Design the fixed core of an outrunner motor that drives a drone's propeller directly. Heights count from the face of the motor mount.

- The mount has a 22 mm bore and four M3 threads on a 30 mm circle. Screws go in from the motor side. Its outline is a 27 mm ring with a lug at each thread, and a block 25.5 mm wide that runs out to the arm, centred between two of the threads.
- The stator is bonded on: 44 mm bore, from 6.5 to 13.5 mm high. Its windings start at 49 mm diameter and hang 2.5 mm below it.
- A 6 mm shaft turns in two 696 bearings (6 × 15 × 5), which lie from -2 to 3 and from 9 to 14.
- The rotating bell's underside is at 17 mm.

The rotor pulls up to about 30 N along the shaft, with 0.8 N m of torque. The air gap at the stator is small, so bearings and stator must share one axis. Cooling air should get through. It works outdoors, and we need 320 a year.

Concentricity comes first, so this is a turned part in 6061-T6: the stator seat and both bearing seats are cut in one chucking.

A spigot 2 mm deep and 21.96 mm across centres it in the mount and also houses the inner bearing, which saves height. The 47 mm flange stays inside the windings and gives the stator a 1.5 mm shoulder. The bearings press into seats 0.012 mm small, against a land between them that touches only their outer rings.

Between the 19 mm bearing tube and the stator's ring I mill a well down to a 3 mm floor. It takes out weight and makes room for the screw heads. The walls left are 2 mm at the tube and 1.5 mm under the stator. Each screw carries only 0.8 / (4 × 0.015) = 13 N from the torque. Four 7 mm holes between the screws let air through the floor, though the mount covers one of them.

The model, in CadQuery:

```python
"""Motor base."""

import math

import cadquery as cq

ARM_ANGLES = (225, 315, 135, 45)  # of the four mounting screws
CLEAR = {2.5: 2.9, 3: 3.4, 4: 4.5}
BEARING_PRESS = 0.012
MOTOR_PILOT, MOTOR_SCREW_RADIUS = 22, 15
BASE_D, BASE_FLOOR, BASE_WELL, BEARING_TUBE = 47, 3, 41, 19
STATOR_BORE = 44
STATOR_FROM = 6.5
MOTOR_BEARING = (6, 15, 5, 8.9)  # 696: bore, outside, width, inner ring
MOTOR_BEARINGS_AT = (-2, 9)
TUBE_TOP = MOTOR_BEARINGS_AT[1] + MOTOR_BEARING[2]


def polar(radius, degrees):
    angle = math.radians(degrees)
    return radius * math.cos(angle), radius * math.sin(angle)


MOTOR_SCREWS = [polar(MOTOR_SCREW_RADIUS, angle) for angle in ARM_ANGLES]


def bearing_seats(bearing, at, mouth):
    """The bore for two bearings, with a shoulder between them that touches their outer rings only."""
    radius, low, high = (bearing[1] - BEARING_PRESS) / 2, at[0] + bearing[2], at[1]
    top = high + bearing[2]
    return [(radius + 0.3, mouth), (radius, mouth + 0.3), (radius, low), (radius - 1, low), (radius - 1, high), (radius, high), (radius, top - 0.3), (radius + 0.3, top)]


BASE_OUTSIDE = [(MOTOR_PILOT / 2 - 0.5, MOTOR_BEARINGS_AT[0]), (MOTOR_PILOT / 2 - 0.02, MOTOR_BEARINGS_AT[0] + 0.48), (MOTOR_PILOT / 2 - 0.02, 0), (BASE_D / 2, 0),
                (BASE_D / 2, STATOR_FROM), (STATOR_BORE / 2 - 0.02, STATOR_FROM), (STATOR_BORE / 2 - 0.02, TUBE_TOP - 0.48), (STATOR_BORE / 2 - 0.5, TUBE_TOP)]
BASE_INSIDE = bearing_seats(MOTOR_BEARING, MOTOR_BEARINGS_AT, MOTOR_BEARINGS_AT[0])
BASE_VENT, BASE_VENTS = 7, [polar(15.5, angle) for angle in range(0, 360, 90)]


def make_motor_base():
    well = (
        cq.Workplane("XY", origin=(0, 0, BASE_FLOOR))
        .circle(BASE_WELL / 2)
        .circle(BEARING_TUBE / 2)
        .extrude(TUBE_TOP - BASE_FLOOR)
    )
    return (
        cq.Workplane("XZ")
        .polyline(BASE_OUTSIDE + BASE_INSIDE[::-1])
        .close()
        .revolve(360, (0, 0, 0), (0, 1, 0))
        .cut(well)
        .copyWorkplane(cq.Workplane("XY", origin=(0, 0, TUBE_TOP)))
        .pushPoints(MOTOR_SCREWS)
        .hole(CLEAR[3])
        .copyWorkplane(cq.Workplane("XY", origin=(0, 0, TUBE_TOP)))
        .pushPoints(BASE_VENTS)
        .hole(BASE_VENT)
    )


result = make_motor_base()
```
